This piece closes the rear of a motor housing, carries the sliding bearing and seats the encoder. Datum: the housing's rear face, plus is rearward.

- Housing: 80 mm square with 14 mm corner recesses, bore 74 H7, M4 threads at (22, 35.5) every 90°, 1 mm O-ring cord.
- Bearing 35 x 11 from -12 to -1, then a wave spring (2 mm, 89 N) and a 0.3 mm shim. A 1 mm O-ring round the bearing stops creep. Radial load 173 N. The shaft's tail, 8 mm thick, runs on through this piece to +10.
- Circuit ring, bore 44, rear face at -9.3.
- At the top, a plug 16.2 wide enters radially between -3.2 and -8, down to radius 26.6.
- Encoder carrier 50 mm across, seated at +4; M2.5 screws on a 41 mm circle at 45°, 165° and 270°, reaching 5.9 mm in.
- Cover: M3 screws at (35, 21) every 90°, reaching 4.2 mm in; gasket held at 0.8 mm; inner walls clear a 65.3 mm circle.

IP65, 110 °C, 10,000 a year.

Two sides full of seats, made 10,000 times a year, suit a die casting in A380 with turned bores and tapped holes.

- The plate is 5 mm thick, so the M3 cover screws get their 4.2 mm of thread.
- The bearing seat is 35.02 mm, free to slide, with an O-ring groove halfway along. Its hub is 40.5 mm outside, which passes the 44 mm ring and leaves about 2.1 mm behind the groove.
- The spigot is 73.99 mm across and 6 mm long. A 19 mm gap at its top lets the plug through. The gap starts 2.8 mm from the face, so the O-ring groove, which ends at 2.1 mm, stays whole.
- Seven 2 mm ribs brace the hub; the eighth place, at the plug, stays empty.
- Three 7 mm bosses give blind M2.5 threads 7.2 mm deep.
- A step 0.8 mm high and 68 mm across stops the cover and so sets the gasket's squeeze. A 64.8 mm ring locates the cover.

CAD program (build123d, mm):

```python
"""Rear shield. Z is 0 at the housing's rear face; sizes named *_AT count from the motor's front mounting face, 97 mm ahead of it."""

import math
from build123d import *

FRAME = 80
HALF = FRAME / 2
LOBE_R = 4
RECESS_AT_SIDE, RECESS_R = 26, 6  # the corner recesses leave room for the mounting bolts
TIE_X, TIE_Y = 22, 35.5  # shield screws, repeated every 90 degrees
NOTCH_W = 9.5
M4_CLEAR = 4.5
LEAD_IN = 0.5
CAST_FILLET = 1
DRAFT_OUT, DRAFT_POCKET, DRAFT_IN = 1.5, 3, 4
FLANGE_T = 8
RIB_T = 2
REAR_BEARING, REAR_BEARING_AT = (15, 35, 11, 21.4, 6), 85  # 6202-2Z/C3, slides against the wave spring
WAVE_H = 2
SHIM_T = 0.3
REAR_BEARING_END = REAR_BEARING_AT + REAR_BEARING[2]
CREEP_RING_AT = REAR_BEARING_AT + REAR_BEARING[2] / 2  # an O-ring in the rear seat keeps the sliding ring from turning
HOUSING_L = 89
REAR_AT = FLANGE_T + HOUSING_L
REAR_BORE = 74
SPIGOT_L, SPIGOT_PLAY = 6, 0.01  # H7/h6 holds the shaft square to the mounting face; a land of 3.6 lies beyond the O-ring
GROOVE_W = 1.3
GROOVE_DEPTH = 0.78
GROOVE_FROM_FACE = 0.8
REAR_T = 5
REAR_NOTCH_DEPTH = 2.5
REAR_POCKET_D, REAR_WEB = 68.5, 3.5
SPIGOT_GAP_W, SPIGOT_GAP_FROM_FACE = 19, 2.8  # the plug passes through the spigot
REAR_HUB_D, TAIL_HOLE = 40.5, 16
COVER_PILOT_D, COVER_PILOT_ID, COVER_PILOT_H = 64.8, 59, 2
COVER_STOP_D = 68  # the cover is screwed down on this step, which sets the gasket's squeeze
REAR_RIB_ANGLES = (0, 45, 135, 180, 225, 270, 315)  # none at the plug
CARRIER_SEAT_DEPTH = 1
ENCODER_CIRCLE, ENCODER_SCREW_ANGLES = 41, (45, 165, 270)  # uneven, so that carrier and board fit one way only
ENCODER_BOSS_D, ENCODER_BOSS_H, ENCODER_THREAD = 7, 7, 7.2
GASKET_GAP = 0.8
COVER_SCREW_X, COVER_SCREW_Y = 35, 21
CARRIER_D = 50


def tan(degrees):
    return math.tan(math.radians(degrees))


def polar(radius, degrees):
    return radius * math.cos(math.radians(degrees)), radius * math.sin(math.radians(degrees))


def turned(point, degrees):
    """A corner (x, y, ...) turned about the origin."""
    c, s = polar(1, degrees)
    return (point[0] * c - point[1] * s, point[0] * s + point[1] * c, *point[2:])


def four(x, y):
    return [turned((x, y), angle) for angle in (0, 90, 180, 270)]


def outline(corners, plane=Plane.XY):
    """A sketch through corners (x, y), or (x, y, radius) where they are rounded."""
    with BuildSketch(plane) as sketch:
        with BuildLine():
            Polyline(*[c[:2] for c in corners], close=True)
        make_face()
        for x, y, radius in (c for c in corners if len(c) > 2):
            fillet(sketch.vertices().sort_by_distance((x, y, 0))[0], radius)
    return sketch.sketch


def section(corners):
    """Half a section (radius, z) to revolve about Z."""
    return outline(corners, Plane.XZ)


def drafted(sketch, amount, angle):
    """A sketch extruded by amount, its walls leaning inward by angle (outward if it is negative)."""
    plane = Plane(sketch.faces()[0])
    way = plane.z_dir * math.copysign(1, amount)
    with BuildPart() as prism:
        extrude(sketch, amount=abs(amount), dir=way)
        solids = [solid.draft([f for f in solid.faces() if abs(f.normal_at().dot(way)) < 0.5], Plane(plane.origin, z_dir=way), angle) for solid in prism.solids()]
        add(solids, mode=Mode.REPLACE)
    return prism.part


def frame_corners(inset=0):
    """The square with four recessed corners that housing, rear shield and cover share."""
    side, step = HALF - inset, RECESS_AT_SIDE - inset
    quarter = [(side, step, LOBE_R - inset), (step, step, RECESS_R + inset), (step, side, LOBE_R - inset)]
    return [turned(c, angle) for angle in (0, 90, 180, 270) for c in quarter]


def notches(z=0, grow=0):
    """The four open pockets round the heads of the shield screws."""
    with BuildSketch(Plane.XY.offset(z)) as sketch:
        with PolarLocations(0, 4):
            with Locations((TIE_X, TIE_Y + NOTCH_W / 2)):
                SlotCenterToCenter(NOTCH_W, NOTCH_W + 2 * grow, rotation=90)
    return sketch.sketch


def spigot_corners(bore, face, way):
    """A spigot from its root to its tip, with an O-ring groove and a lead-in."""
    r, groove = (bore - SPIGOT_PLAY) / 2, bore / 2 - GROOVE_DEPTH
    steps = [(r, 0), (r, GROOVE_FROM_FACE), (groove, GROOVE_FROM_FACE), (groove, GROOVE_FROM_FACE + GROOVE_W), (r, GROOVE_FROM_FACE + GROOVE_W), (r, SPIGOT_L - 0.3), (r - 0.3, SPIGOT_L)]
    return [(radius, face + way * z) for radius, z in steps]


TIES = four(TIE_X, TIE_Y)
COVER_SCREWS = four(COVER_SCREW_X, COVER_SCREW_Y)
ENCODER_SCREWS = [polar(ENCODER_CIRCLE / 2, angle) for angle in ENCODER_SCREW_ANGLES]


def rear_plate(stock=0):
    """The rim, which follows the housing, with the seats of its screws."""
    with BuildPart() as plate:
        add(drafted(outline(frame_corners(), Plane.XY.offset(-stock)), REAR_T + 2 * stock, DRAFT_OUT))
        add(drafted(notches(REAR_T - REAR_NOTCH_DEPTH), REAR_T, -DRAFT_POCKET), mode=Mode.SUBTRACT)
    return plate.part


def rear_pocket():
    """The cast pocket between hub and spigot, less its ribs and bosses, and the spigot's gap."""
    floor, mouth, rim = REAR_T - REAR_WEB, REAR_BEARING_AT - REAR_AT - 1, -SPIGOT_L - 1
    with BuildPart() as pocket:
        revolve(section([(REAR_HUB_D / 2, mouth), (REAR_POCKET_D / 2, mouth), (REAR_POCKET_D / 2, rim), (REAR_POCKET_D / 2 - (floor - rim) * tan(DRAFT_IN), floor, CAST_FILLET),
                         (REAR_HUB_D / 2 + (floor - mouth) * tan(DRAFT_OUT), floor, CAST_FILLET)]), Axis.Z)
        with BuildSketch(Plane.XY.offset(-ENCODER_BOSS_H), mode=Mode.PRIVATE) as bosses:
            with Locations(*ENCODER_SCREWS):
                Circle(ENCODER_BOSS_D / 2)
        with BuildSketch(Plane.XY.offset(1 - SPIGOT_L), mode=Mode.PRIVATE) as ribs:
            with Locations(*[Location(polar((REAR_POCKET_D + REAR_HUB_D) / 4, angle), angle) for angle in REAR_RIB_ANGLES]):
                Rectangle((REAR_POCKET_D - REAR_HUB_D) / 2 + 2, RIB_T)
        for feature in (bosses, ribs):
            add(drafted(feature.sketch, ENCODER_BOSS_H + REAR_T, -DRAFT_IN), mode=Mode.SUBTRACT)
        with BuildSketch(Plane.XY.offset(-SPIGOT_GAP_FROM_FACE), mode=Mode.PRIVATE) as gap:
            with Locations((0, REAR_BORE / 2 - 1)):
                Rectangle(SPIGOT_GAP_W, SPIGOT_GAP_W / 2)
        add(drafted(gap.sketch, -SPIGOT_L, -2 * DRAFT_IN))
    return pocket.part


def rear_bore_corners():
    """The sliding seat of the rear bearing, from its mouth to the hole for the shaft's tail."""
    seat, mouth, floor = REAR_BEARING[1] / 2 + 0.01, REAR_BEARING_AT - REAR_AT, REAR_BEARING_END + WAVE_H + SHIM_T - REAR_AT
    groove, near, far = REAR_BEARING[1] / 2 + GROOVE_DEPTH, CREEP_RING_AT - REAR_AT - GROOVE_W / 2, CREEP_RING_AT - REAR_AT + GROOVE_W / 2
    return [(seat + LEAD_IN, mouth), (seat, mouth + LEAD_IN), (seat, near), (groove, near), (groove, far), (seat, far), (seat, floor), (TAIL_HOLE / 2, floor)]


def rear_face_corners():
    """The carrier's seat and the cover's pilot and stop, from the middle outward."""
    seat, top, stop = CARRIER_D / 2 + 0.1, REAR_T + COVER_PILOT_H, REAR_T + GASKET_GAP
    return [(TAIL_HOLE / 2, REAR_T - CARRIER_SEAT_DEPTH), (seat, REAR_T - CARRIER_SEAT_DEPTH), (seat, REAR_T - 0.3), (seat + 0.3, REAR_T), (COVER_PILOT_ID / 2, REAR_T), (COVER_PILOT_ID / 2, top),
            (COVER_PILOT_D / 2 - LEAD_IN, top), (COVER_PILOT_D / 2, top - LEAD_IN), (COVER_PILOT_D / 2, stop), (COVER_STOP_D / 2, stop), (COVER_STOP_D / 2, REAR_T)]


spigot, bore = spigot_corners(REAR_BORE, 0, -1), rear_bore_corners()
hub = ENCODER_CIRCLE / 2 + ENCODER_BOSS_D
with BuildPart() as shield:
    add(rear_plate())
    with Locations((0, 0, REAR_T)):
        Hole(COVER_PILOT_D / 2 - 1)
    revolve(section([*spigot, (hub, -SPIGOT_L), (hub, bore[0][1]), *bore, *rear_face_corners()]), Axis.Z)
    add(rear_pocket(), mode=Mode.SUBTRACT)
    with Locations(*TIES):
        Hole(M4_CLEAR / 2)
    with Locations(*COVER_SCREWS):
        Hole(1.5)  # M3
    with Locations(*[(x, y, REAR_T - CARRIER_SEAT_DEPTH) for x, y in ENCODER_SCREWS]):
        Hole(1.25, ENCODER_THREAD)  # M2.5
        Hole(2.05 / 2, ENCODER_THREAD + 1.4)

result = shield.part
```
